A wafer clamp is shut by pressing a lever, and this piece is both the thumb's grip and the lock. Positions are in mm from the lever's pivot, x towards the thumb, z up from the lever's top.

1. It slides 3.5 forward to release and back to latch.
2. The lever is 23 wide with an R10 end at x 71. Its top wall is 3 thick, with a slot 3.3 wide from x 48 to 63.2.
3. A fixed catch edge lies under the lever, at the rear of a window 11 long and 3.3 wide. Seen from the lever it is at (57.3, −12.1) when pressed and at (55.6, −18.5) when fully raised.
4. Latched, the catch pushes down with 12 N. It must hold by friction, yet slide off under a thumb.
5. Raised, the lever must be stopped there, and the pad must not come off.
6. Gloved, sometimes wet thumbs press with 22 N.
7. Parts reach 140 °C; no metal, no grease; 2,000 a year.

One hook below the pad can do all the holding, so the piece is a single PEEK moulding, with a slide in the mould to form the hook's steps.

The hook is 3 mm thick for the 3.3 mm openings. From the top down:

- A nose 5 mm long runs 0.3 mm under the lever's wall. It still overlaps by 1.5 mm when latched, so the pad stays on.
- A tooth reaches 2 mm under the catch, with a small lead-in. Its flat face and the pad's sole both rub, so at a friction of 0.3 it takes 12 × 0.3 × 2 = 7 N to slide off.
- A toe meets the catch when the lever is fully up. The hook's back then keeps the pad from being drawn to the latched position.

The 12 N bends the 5.5 mm deep shank to only about 4 MPa. The grip is 4 mm thick, set in 0.3 mm from the lever's outline, with 14 cross grooves 0.4 mm deep for wet gloves.

CAD program (FreeCAD, mm):

```python
"""Thumb pad."""

import math
import FreeCAD as App
import Part
from FreeCAD import Vector

DRAFT = 1
WALL = 3
PLAY = 0.3
EDGE_R = 2
SOFT_R = 1.5
FINE_R = 0.4
WIDTH = 23
POST_X, PIVOT_Z = 32, 31.5
LEVER_END = 71
LEVER_T = 7.5
LEVER_TILT = 1.5
END_R = 10
STROKE, SLIDE = 6.5, 3.5  # degrees that the lever rises once the pad is pushed so far forward
PAD_FRONT, PAD_T = 45.5, 4
GROOVES, GROOVE_X, GROOVE_PITCH, GROOVE_W, GROOVE_H = 14, 56, 1.25, 0.7, 0.4
HOOK_X, HOOK_T, HOOK_R = 51.5, 3, 0.3
CATCH_X = 89
CATCH_Z = 17.9
NOSE_L, NOSE_H, TOOTH_L, TOE_L, TOE_H = SLIDE + 1.5, 2.5, 2, 2, 3
LEAD_L, LEAD_H = 0.8, 0.3  # the tooth's lead-in
LATCHED, RAISED = (App.Rotation(Vector(0, 0, 1), LEVER_TILT - up).multVec(Vector(CATCH_X - POST_X, CATCH_Z - PIVOT_Z, 0))
                   for up in (0, STROKE))
NOSE_TIP, TOE_TIP = HOOK_X - NOSE_L, RAISED.x + SLIDE + TOE_L


def bar_plan(front, inset=0, shrink=0, z=0):
    """The outline of lever and pad: a square nose and a round end."""
    x0, x1 = front + inset + shrink, LEVER_END - inset - shrink
    y = WIDTH / 2 - inset - shrink
    r0, r1 = EDGE_R - shrink, END_R - inset - shrink
    k = 1 - math.sqrt(0.5)

    def line(a, b):
        return Part.LineSegment(Vector(*a, z), Vector(*b, z)).toShape()

    def arc(a, b, c):
        return Part.Arc(Vector(*a, z), Vector(*b, z), Vector(*c, z)).toShape()

    return Part.Wire([
        line((x0 + r0, -y), (x1 - r1, -y)),
        arc((x1 - r1, -y), (x1 - k * r1, -y + k * r1), (x1, -y + r1)),
        line((x1, -y + r1), (x1, y - r1)),
        arc((x1, y - r1), (x1 - k * r1, y - k * r1), (x1 - r1, y)),
        line((x1 - r1, y), (x0 + r0, y)),
        arc((x0 + r0, y), (x0 + k * r0, y - k * r0), (x0, y - r0)),
        line((x0, y - r0), (x0, -y + r0)),
        arc((x0, -y + r0), (x0 + k * r0, -y + k * r0), (x0 + r0, -y)),
    ])


def prism(points, way):
    """A closed polygon, extruded."""
    return Part.Face(Part.makePolygon(points + points[:1])).extrude(way)


def hook_blank():
    """The pad's hook from the side: down its front past the nose, and up its back past toe and tooth."""
    nose_z, sole_z, tooth_tip, back = -WALL - PLAY, RAISED.y - TOE_H, LATCHED.x + TOOTH_L, LATCHED.x - PLAY
    profile = [(HOOK_X, 0), (HOOK_X, nose_z), (NOSE_TIP, nose_z), (NOSE_TIP, nose_z - NOSE_H), (HOOK_X, -LEVER_T),
               (HOOK_X, sole_z), (TOE_TIP, sole_z), (TOE_TIP, RAISED.y), (RAISED.x + TOOTH_L, RAISED.y),
               (tooth_tip, LATCHED.y - LEAD_H), (tooth_tip - LEAD_L, LATCHED.y), (back, LATCHED.y), (back, 0)]
    blank = prism([Vector(x, -HOOK_T, z) for x, z in profile], Vector(0, 2 * HOOK_T, 0))
    corners = [e for e in blank.Edges if e.BoundBox.YLength > HOOK_T and e.CenterOfMass.z < nose_z - PLAY]
    return blank.makeFillet(HOOK_R, corners)


# The hook's sides lean in towards its sole
reach = 30
top_y, low_y = (HOOK_T / 2 + z * math.tan(math.radians(DRAFT / 2)) for z in (reach, -reach))
wedge = prism([Vector(0, -low_y, -reach), Vector(0, low_y, -reach), Vector(0, top_y, reach), Vector(0, -top_y, reach)],
              Vector(2 * LEVER_END, 0, 0))
hook = hook_blank().common(wedge)

pad = Part.makeLoft([bar_plan(PAD_FRONT, PLAY),
                     bar_plan(PAD_FRONT, PLAY, PAD_T * math.tan(math.radians(DRAFT)), PAD_T)], True, True)
pad = pad.makeFillet(SOFT_R, [e for e in pad.Edges if e.BoundBox.ZMin > PAD_T - 0.01])
pad = pad.makeFillet(FINE_R, [e for e in pad.Edges if e.BoundBox.ZMax < 0.01])

# Grip
floor_w = GROOVE_W - 2 * GROOVE_H / math.tan(math.radians(65))
grooves = []
for i in range(GROOVES):
    x = GROOVE_X + (i - (GROOVES - 1) / 2) * GROOVE_PITCH
    grooves.append(prism([Vector(x - floor_w / 2, -WIDTH, PAD_T - GROOVE_H), Vector(x + floor_w / 2, -WIDTH, PAD_T - GROOVE_H),
                          Vector(x + GROOVE_W / 2, -WIDTH, PAD_T), Vector(x - GROOVE_W / 2, -WIDTH, PAD_T)],
                         Vector(0, 2 * WIDTH, 0)))
pad = pad.cut(grooves)

result = pad.fuse(hook).removeSplitter()
Part.show(result)
```
